This is the housing of a nutrunner's 400 V servo motor, which must lead its heat outwards and pass 7.2 N m to the gearbox. From a plane 0.3 mm behind the rear end of the 60 mm coupling sleeve, the gearbox's face is at -14 mm, with two tongues 10 wide and 2.8 long at top and bottom, and the sleeve grips by a left-hand M54×1 thread from -13 to -5.4; a bearing plate has a 47.97 mm pilot up to -6 and an M45×1 thread up to 2. The 54 mm stator fills 34 to 154, with windings 8 mm beyond each end, 42 mm over the epoxy that insulates them; an earthed 53.9 mm rear plate starts at 160, with M3 threads at 165.5 at 30°, 150° and 270° (the bottom), a rear cap with a 60.4 mm saddle butts at 185.5, and a cover on a 60 mm saddle needs two M3 threads at 158, 8 mm either side of the top. Oil mist outside; 150 a year.

Heat and mass both point to aluminium, so the tube is turned from thick-walled 6061-T6 and anodised. Anodising insulates, so the three countersinks for the rear plate's screws are masked from it: through them the screws earth the tube. Over the stator the wall is 3 mm, between the 54 mm bore and the 60 mm outside, and the stator is bonded straight into it.

Ahead of the stator the bore narrows to 43.5 mm. That forms the shoulder it rests on, and still clears the windings by 0.75 mm. Further forward come the thread and the 48 mm pilot bore for the bearing plate.

The nose has the left-hand thread and, across its end face, a slot 10.1 wide and 3 deep for the two tongues. They carry the torque, about 140 N each, so the thread only pulls. Two flats, 57 mm apart from 4 to 17 mm, let a spanner hold the tube while the sleeve is turned.

Three countersunk holes take the rear plate's screws. The cover's M3 threads go right through the wall, so their screws are set with thread locker, which keeps the oil mist out of the motor.

The model, in build123d:

```python
"""Motor tube."""

from dataclasses import dataclass
from math import acos, cos, degrees, pi, radians, sin, sqrt, tan
from build123d import *

DOWN = (0, 0, -1)
PITCH = {2.5: 0.45, 3: 0.5, 4: 0.7, 5: 0.8, 8: 1.25}  # ISO 261 coarse threads
FINE = 1  # pitch of all turned threads
DRILL_POINT = 118


def polar(r, angle):
    return r * cos(radians(angle)), r * sin(radians(angle))


def thread(male, d, x0, x1, left=False):
    return {"male": male, "d": d, "pitch": FINE, "left": left, "from": [x0, 0, 0], "to": [x1, 0, 0]}


@dataclass
class Round:
    """A shape turned about X. Steps run aft from start: (diameter, up to x), or (diameter, up to x, diameter there) for a cone."""

    start: float
    outside: list
    inside: list = ()
    grooves: list = ()  # outside: (root diameter, from x, width)
    necks: list = ()  # the same, with round corners
    recesses: list = ()  # inside
    threads: list = ()
    edge: float = 0.5  # lead-in chamfer

    @property
    def end(self):
        return self.outside[-1][1]

    def line(self, outer):
        """(x, radius) along the outside or the bore, with a chamfer on each proud corner."""
        steps, way = (self.outside, 1) if outer else (self.inside or [(0, self.end)], -1)
        radii = [(s[0] / 2, (s[2] if len(s) > 2 else s[0]) / 2) for s in steps]
        points, x = [], self.start
        for k, (r0, r1) in enumerate(radii):
            to = steps[k][1]
            before = way * (r0 - radii[k - 1][1]) if k else r0
            after = way * (r1 - radii[k + 1][0]) if k + 1 < len(steps) else r1
            c0, c1 = (min(self.edge, round(0.4 * rise, 1)) if rise > 0.4 and r0 == r1 > 0 else 0 for rise in (before, after))
            points += [(x, r0 - way * c0), (x + c0, r0), (to - c1, r1), (to, r1 - way * c1)]
            x = to
        return list(dict.fromkeys(points))


@dataclass
class Drilling:
    """A hole: "plain", "reamed" or "tapped". A blind one ends in the drill's point; sink is its countersink's diameter."""

    at: tuple
    along: tuple
    d: float
    depth: float
    kind: str = "plain"
    blind: bool = False
    sink: float = 0

    @property
    def core(self):
        return round({"plain": self.d, "reamed": round(self.d) - (0.25 if self.d > 13 else 0.2), "tapped": self.d - PITCH.get(self.d, FINE)}[self.kind], 2)

    @property
    def core_depth(self):
        return self.depth + self.blind * {"plain": 0, "reamed": 0.6, "tapped": 2 * PITCH.get(self.d, FINE)}[self.kind]

    def seat(self, lift=0):
        return Plane(Vector(self.at) - Vector(self.along) * lift, z_dir=-Vector(self.along)).location

    def thread(self):
        return {"male": False, "d": self.d, "pitch": PITCH.get(self.d, FINE), "from": self.at, "to": Vector(self.at) + Vector(self.along) * self.depth}


def radial(x, across, angles, *hole, **more):
    return [Drilling((x, *polar(across / 2, a)), (0, *polar(-1, a)), *hole, **more) for a in angles]


@dataclass
class Teeth:
    """Involute teeth. For inner teeth the outline is that of their spaces."""

    module: float
    count: int
    pressure: float
    inner: bool = False
    backlash: float = 0.05

    @property
    def tip(self):
        return round(self.module * (self.count + (-1.6 if self.inner else 2)), 1)

    @property
    def root(self):
        return self.module * (self.count + (2.5 if self.inner else -2.5))

    @property
    def base(self):
        return self.module * self.count / 2 * cos(radians(self.pressure))

    def half(self, r):
        """Half the angle of a tooth at radius r."""
        pressure, roll = radians(self.pressure), acos(min(self.base / r, 1))
        thick = pi / 2 + self.backlash / self.module * (1 if self.inner else -1)
        return degrees(thick / self.count + tan(pressure) - pressure - tan(roll) + roll)

    def flank(self, steps=2):
        """(radius, half angle of the tooth) from the inside outward."""
        low, high = (self.tip / 2 - 0.2, self.root / 2) if self.inner else (self.root / 2, self.tip / 2 + 0.1 * self.module)
        foot = self.base if self.base > low + 0.1 else low
        return [(r, self.half(r)) for r in [low] * (foot > low) + [foot + (high - foot) * k / steps for k in range(steps + 1)]]


@dataclass
class Stage:
    """A planetary stage with a fixed ring. x is where its cage's windows begin."""

    name: str
    x: float
    module: float
    counts: tuple  # sun, planet, ring
    planets: int
    face: float
    cage: float
    cheeks: tuple  # front, rear
    sun_bore: float
    window: tuple  # width, corner radius
    pin: tuple  # diameter, length
    needles: tuple  # outside and width of a caged set, and the sets in a planet

    def __post_init__(self):
        self.sun, self.planet = (Teeth(self.module, count, PRESSURE) for count in self.counts[:2])
        self.ring = Teeth(self.module, self.counts[2], PRESSURE, inner=True)
        self.ratio = 1 + self.ring.count / self.sun.count
        self.orbit = self.module * (self.sun.count + self.planet.count) / 2
        self.angles = [360 * k / self.planets for k in range(self.planets)]
        self.gap = self.face + 2 * SHIM_T
        self.length = self.gap + self.cheeks[1]
        self.floor = round(self.sun_bore / 2 * cos(pi / self.planets) - 0.5, 1)
        self.race = self.needles[0] + RACE_PLAY
        self.rows = self.needles[2]
        self.blank = Round(0, [(self.planet.tip, self.face - END_FLOAT)], [(self.race, self.face - END_FLOAT)], edge=0.3)


@dataclass
class Hood:
    """A section of the wiring cover. Its lines are (x, height over the axis)."""

    x: float
    roof: list
    skirt: list
    halves: tuple  # half width at the skirt and at the roof
    facets: list  # top and bottom of a crease, and the top of the mouth that the side narrows to
    mouths: list  # x, and the height of the duct's lower edge
    posts: list  # x, y, foot, screw seat
    saddles: list  # diameter, from x, to x of what lies under it
    crown: float = 0


MOTOR_X = 312
CAP_X = 497.5
GEAR_D = 106
MOTOR_D = 60
EASY = 0.1
END_FLOAT = 0.2
RACE_PLAY = 0.02
RELIEF, RECESS, NECK_R = 1.6, (0.4, 2), 2  # thread run-outs: outside; inside, over the thread's diameter and wide
SHIM_T = 1
STRIP_T = 0.8  # hard strip between the stages
PRESSURE = 25
FIRST = Stage("First", 277, 0.7, (14, 25, 64), planets=3, face=10, cage=43.4, cheeks=(4, 4), sun_bore=12, window=(20.5, 2.7), pin=(6, 20), needles=(9, 10, 1))
DRIVE_BEARING, DRIVE_BEARING_X = (15, 32, 9, 20.4), 305  # 6002
POST_Y = 8
LONG_DUCT_Z = 28.7
REAR_HOOD = Hood(448, [(0, 48.1), (11, 48.7), (38, 48.7)], [(0, 27), (5, 24.5), (45.6, 24.5)], (19.5, 18), facets=[((11, 48.7), (5, 24.5), (0, 48))],
                 mouths=[(0, LONG_DUCT_Z)], posts=[(22, POST_Y, 26.5, 45.5)], saddles=[(MOTOR_D, -1, 48)])


def hood_taps(hood, post, origin, across, blind):
    x = hood.x + hood.posts[post][0] - origin
    return [Drilling((x, y, sqrt(across**2 / 4 - y**2)), DOWN, 3, 4, "tapped", blind) for y in (-POST_Y, POST_Y)]


def run_out(d, x):
    return d + RECESS[0], x, RECESS[1]


MOTOR_L = CAP_X - MOTOR_X
COUPLING_THREAD, BUTT_X, BUTT_D, BUTT_L, PLATE_PILOT, TONGUE_W, TONGUE_L = 54, 298, 52.6, 3.2, 48, 10, 2.8
MOTOR_FLATS = (57, 4, 17)
SCREW_ANGLES = (30, 150, 270)
MOTOR_HOOD_TAPS = hood_taps(REAR_HOOD, 0, MOTOR_X, MOTOR_D, False)  # they open into the motor, so thread locker on their screws shuts them
STATOR_X = 346
STATOR_D = 54
FRONT_PLATE_X = FIRST.x + FIRST.length + END_FLOAT + STRIP_T
PLATE_HEAD = 12
PLATE_THREAD = 45
FRONT_PLATE_L = DRIVE_BEARING_X + DRIVE_BEARING[2] - FRONT_PLATE_X
TUBE_NOSE, PLATE_SEAT, PLATE_REACH = BUTT_X - MOTOR_X, FRONT_PLATE_X + PLATE_HEAD - MOTOR_X, FRONT_PLATE_X + FRONT_PLATE_L + 0.5 - MOTOR_X
MOTOR_TUBE = Round(TUBE_NOSE, [(BUTT_D, TUBE_NOSE + BUTT_L), (COUPLING_THREAD, 0), (MOTOR_D, MOTOR_L)],
                   [(PLATE_PILOT, PLATE_SEAT), (PLATE_THREAD, PLATE_REACH + RECESS[1]), (43.5, STATOR_X - MOTOR_X), (STATOR_D, MOTOR_L)], grooves=[(COUPLING_THREAD - RELIEF, -RELIEF, RELIEF)],
                   recesses=[run_out(PLATE_THREAD, PLATE_REACH)],
                   threads=[thread(True, COUPLING_THREAD, TUBE_NOSE + BUTT_L, -RELIEF, left=True), thread(False, PLATE_THREAD, PLATE_SEAT, PLATE_REACH)], edge=0.3)
SLOT_W, SLOT_L = TONGUE_W + EASY, TONGUE_L + END_FLOAT
TUBE_SCREW_X = 477.5
SINK_3 = 7.1
TUBE_HOLES = radial(TUBE_SCREW_X - MOTOR_X, MOTOR_D, SCREW_ANGLES, 3.4, 3.2, sink=SINK_3)  # countersinks masked from anodising: their screws earth the tube
STANDS, HANGS = (Align.CENTER, Align.CENTER, Align.MIN), (Align.CENTER, Align.CENTER, Align.MAX)


def half_section(shape):
    with BuildSketch() as half:
        Polygon(*shape.line(False), *shape.line(True)[::-1], align=None)
        for d, x, width in shape.grooves:
            with Locations((x, d / 2)):
                Rectangle(width, GEAR_D, align=Align.MIN, mode=Mode.SUBTRACT)
        for d, x, width in shape.necks:
            with Locations((x, d / 2)):
                RectangleRounded(width, GEAR_D, NECK_R, align=Align.MIN, mode=Mode.SUBTRACT)
        for d, x, width in shape.recesses:
            with Locations((x, 0)):
                Rectangle(width, d / 2, align=Align.MIN, mode=Mode.SUBTRACT)
    return half.sketch


def cut_holes(holes):
    for hole in holes:
        with Locations(hole.seat(1.5)):
            Cylinder(hole.d / 2, hole.depth + 1.5, align=HANGS, mode=Mode.SUBTRACT)
        if hole.sink:
            with Locations(hole.seat(0.05)):
                Cone(0, hole.sink / 2 + 0.05, hole.sink / 2 + 0.05, align=HANGS, mode=Mode.SUBTRACT)
        if hole.blind:
            with Locations(hole.seat(-hole.core_depth)):
                Cylinder(hole.core / 2, hole.core_depth, align=STANDS, mode=Mode.SUBTRACT)
                Cone(0, hole.core / 2, hole.core / 2 / tan(radians(DRILL_POINT / 2)), align=HANGS, mode=Mode.SUBTRACT)


def cut_flats(across, x0, x1):
    with Locations(*[((x0 + x1) / 2, side * (across + GEAR_D) / 2, 0) for side in (-1, 1)]):
        Box(x1 - x0, GEAR_D, GEAR_D, mode=Mode.SUBTRACT)


with BuildPart() as tube:
    revolve(half_section(MOTOR_TUBE), Axis.X)
    cut_flats(*MOTOR_FLATS)
    with Locations((TUBE_NOSE, 0, 0)):
        Box(SLOT_L, SLOT_W, MOTOR_D, align=(Align.MIN, Align.CENTER, Align.CENTER), mode=Mode.SUBTRACT)
    cut_holes(TUBE_HOLES + MOTOR_HOOD_TAPS)

result = tube.part
```
